Three sides of a shear's table, 1420 mm long and 660 mm deep from its front edge to the tubular bed, need a skirt that stiffens the top's rim, holds the two front legs and keeps knees and hands away from the gauge drive below. Down from the table surface, the bed's flank stands at 6 to 86 mm, the gauge's racks run at 121 to 151 mm and come within 13 mm of the front edge, and the pinions reach down to 198 mm. Three ribs 50 mm high meet its front at 280, 720 and 1160 mm from the near end; the legs are 80 mm square tubes with 6 mm corner radii, standing in the front corners, each held by two M10 screws 43 mm from the front edge and 36 and 172 mm down, which may load it with up to 1.1 kN each; output is 200 machines a year.

One strip of 3 mm S235 sheet, laser-cut and folded twice, makes all three sides, so the front corners need no welds. Its flat length of about 2.73 m comes out of a 3 m sheet. The open ends butt against the bed and are welded there, and the table top and ribs are welded to its inside.

The depth is 200 mm because the pinions reach 198 mm down; the racks' ends are then covered as well. It also leaves 22.5 mm of sheet below the holes of the lower leg screws.

The folds have an inside radius of 3 mm, smaller than the 6 mm on the legs' corners, so each leg seats flat against both walls. Four 11 mm holes, two in each end wall, take the M10 screws. Should a joint slip, 1.1 kN on 10 × 3 mm of sheet bears with 37 MPa, so the corners need no doubling plates.

The model, in OpenSCAD:

```openscad
// Apron. Origin: the table's near top corner.

$fn = 96;

CLEARANCE_10 = 11;  // ISO 273 medium
TABLE_H = 760;
TABLE_L = 1420;
APRON_H = 200;
APRON_T = 3;
APRON_R = 3;
BED_X = 660;
LEG = 80;
LEG_X = APRON_T + LEG / 2;
LEG_SCREW_ZS = [588, 724];
eps = 0.1;

// Rectangle from the origin, with its two corners at x = 0 rounded
module plate(x, y, r) {
    hull() {
        for (cy = [r, y - r])
            translate([r, cy]) circle(r);
        translate([r, 0]) square([x - r, y]);
    }
}

module plan() {
    difference() {
        plate(BED_X, TABLE_L, APRON_R + APRON_T);
        translate([APRON_T, APRON_T])
            plate(BED_X, TABLE_L - 2 * APRON_T, APRON_R);
    }
}

// Hole along +y
module hole(at, d, depth) {
    translate(at)
        rotate([-90, 0, 0])
            translate([0, 0, -eps])
                cylinder(d = d, h = depth + 2 * eps);
}

difference() {
    translate([0, 0, -APRON_H])
        linear_extrude(APRON_H) plan();
    for (z = LEG_SCREW_ZS)
        hole([LEG_X, 0, z - TABLE_H], CLEARANCE_10, TABLE_L);
}
```
